The adjustable roller of a pasta machine is a steel tube that spins on a fixed spindle. This part closes the tube's crank end and is the roller's bearing there.

Distances are from the tube's end face, inward.

- Tube: S235 steel, 24.8 mm outside, with a seat of 21.6 mm bore, 10 mm deep. Behind the seat the bore is 21 mm.
- Spindle: 8.9 mm, nickel-plated steel, passing right through. Running play 0.1 mm.
- A side plate stands 0.2 mm outside the end face, so nothing may protrude.
- Load: 200 N across the axis, at hand-cranking speed. The drive enters at the tube's other end.
- The part must not turn or creep in the tube.
- Grease inside; dough and flour near the end face.
- Yearly need: 100,000.

A plain ring fills the seat: 10 mm long, with a 9 mm reamed bore. The spindle's pressure is 200/(8.9 × 10) = 2.2 MPa, low enough for greased steel on steel, so no separate bush is needed. I turn it from lead-free C45 bar, because dough is near, and nickel plate it.

The tube's wall is only 1.6 mm, which limits the press fit. A 21.62 mm band is 0.02 mm tight and stretches the tube by at most 0.02/21.6 × 200 GPa = 185 MPa. At 0.05 mm it would be 460 MPa, far past the 235 MPa yield.

So light a fit centres the plug but may not stop it from creeping. The outer 3 mm are therefore turned down to 21.5 mm for a rolled knurl, whose crests bite into the seat. A 1 mm lead-in at the inner end starts the plug straight.

The part in CadQuery (millimetres):

```python
"""Bush plug.

Z runs along the roller's axis from the middle of its length: the tube's end face is at z = HALF = 74.8, and inward is -Z.
"""

import cadquery as cq

WIDTH = 150
SIDE = WIDTH / 2
END_PLAY = 0.2
HALF = SIDE - END_PLAY
SEAT_D = 21.6
SEAT_L = 10
PRESS_FIT = 0.02
LEAD_IN = 0.5
KNURL_D, KNURL_L = SEAT_D - 0.1, 3  # turned under size, so that only the knurl's crests bite
SPINDLE_BEARING = 9
PLUG_R = (SEAT_D + PRESS_FIT) / 2
PLUG_Z = HALF - SEAT_L
PLUG = [(PLUG_R - LEAD_IN / 2, PLUG_Z), (PLUG_R, PLUG_Z + 2 * LEAD_IN), (PLUG_R, HALF - KNURL_L - LEAD_IN),
        (KNURL_D / 2, HALF - KNURL_L), (KNURL_D / 2, HALF)]


def solid_profile(profile, bore=0):
    return [(bore / 2, profile[0][1]), *profile, (bore / 2, profile[-1][1])]


profile = solid_profile(PLUG, SPINDLE_BEARING)

result = cq.Workplane("XZ").polyline(profile).close().revolve(360, (0, 0, 0), (0, 1, 0))
```
